Between a vertical steering shaft and the motor housing of its wheel, something flat must carry the wheel's forces and let the leads through. With the steering axis as datum and x toward the outer side of the wheel, the shaft ends in a 70 mm flange with M5 threads at x ±17, y ±14 and two 6 mm pins at 30 mm radius, 120° either side of x; the housing lies below, 66 mm wide, with its back at x -57 and M5 threads at x -49 and -33, y ±25; a pocket for the leads, 16 mm wide, opens in its top from x -52 to -22. The tyre is 35 mm wide, centred on the axis, and its top runs 7 mm below the flange. Leads with 10 x 7 mm plugs need a way 16 mm wide and 8.5 mm high from the shaft's bore to x -33, of which the flange gives 5.5 mm. The floor, 117 mm below the flange, brings 270 N upward on the axis and 160 N along the axle. Yearly: 800.

Only 7 mm separates flange and tyre, so the plate must be thin and strong: 5 mm of S235, which leaves 2 mm over the tyre. It is laser-cut, then milled for the leads' groove, countersunk from both sides so that no screw head stands out, and zinc plated.

The weakest line runs through the inner housing screws at x -33. The bending there is 270 × 33 + 160 × 114.5 = 27.2 N m. Holes, countersinks and lead slot leave about 135 mm³, so 202 MPa against a yield of 235. The flange above and the housing below help, but I don't count on them.

A groove 16 mm wide and 3 mm deep completes the duct, with 2 mm left under it to shield the leads from the tyre. Beside the tyre it becomes a slot right through, down into the housing. The pin holes are 6.1 mm, to slip over the pins.

CAD program (CadQuery, mm):

```python
"""Fork plate."""

import math
import cadquery as cq

CLEAR = {3: 3.4, 4: 4.5, 5: 5.5, 6: 6.6, 8: 9}  # ISO 273 medium
SINK = {3: 6.8, 4: 9, 5: 11.3, 8: 18}  # countersinks for ISO 10642 heads


def sin(a):
    return math.sin(math.radians(a))


def cos(a):
    return math.cos(math.radians(a))


def ring(d, count, start=0):
    return [(d / 2 * cos(start + 360 * k / count), d / 2 * sin(start + 360 * k / count)) for k in range(count)]


def grid(xs, ys):
    return [(x, y) for x in xs for y in ys]


def both(v, about=0):
    return (about - v, about + v)


CARRIER_R = 33
CARRIER_Z = (-57, -19)
CARRIER_SCREWS = grid((-49, -33), both(25))  # seen from above
DUCT_W = 16
DUCT_GROOVE = 3
DUCT_X = (-33.5, -21)
FORK_T = 5
FORK_NOSE = 25
FLANGE_SCREWS = grid(both(17), both(14))
STOP_R = 30
FLANGE_PINS = ring(2 * STOP_R, 3)[1:]
FLANGE_PIN_D = 6


def oblong(x, y, length, width, r):
    """A block as thick as the fork plate, with round corners."""
    return cq.Workplane("XY").moveTo(x, y).rect(length, width).extrude(FORK_T).edges("|Z").fillet(r)


def duct(body):
    """Its upper part lies in the flange, its lower in the fork plate."""
    x0, x1 = DUCT_X[0], DUCT_W / 2
    return body.faces(">Z").workplane(origin=(0, 0, 0)).moveTo((x0 + x1) / 2, 0).slot2D(x1 - x0, DUCT_W).cutBlind(-DUCT_GROOVE)


def sunk(body, points, d, face):
    """Clearance holes for ISO 10642 heads."""
    return body.faces(face).workplane(origin=(0, 0, 0)).pushPoints(points).cskHole(CLEAR[d], SINK[d], 90)


FORK_DOWEL_HOLE = FLANGE_PIN_D + 0.1

back = CARRIER_Z[0]
plate = oblong((back + FORK_NOSE) / 2, 0, FORK_NOSE - back, 2 * CARRIER_R, 4)
plate = plate.cut(oblong(sum(DUCT_X) / 2, 0, DUCT_X[1] - DUCT_X[0], DUCT_W, 2))  # between flange and carrier, beside the tyre
plate = duct(plate)
plate = plate.faces(">Z").workplane(origin=(0, 0, 0)).pushPoints(FLANGE_PINS).hole(FORK_DOWEL_HOLE)
plate = sunk(plate, CARRIER_SCREWS, 5, ">Z")
plate = sunk(plate, FLANGE_SCREWS, 5, "<Z")

result = plate
```
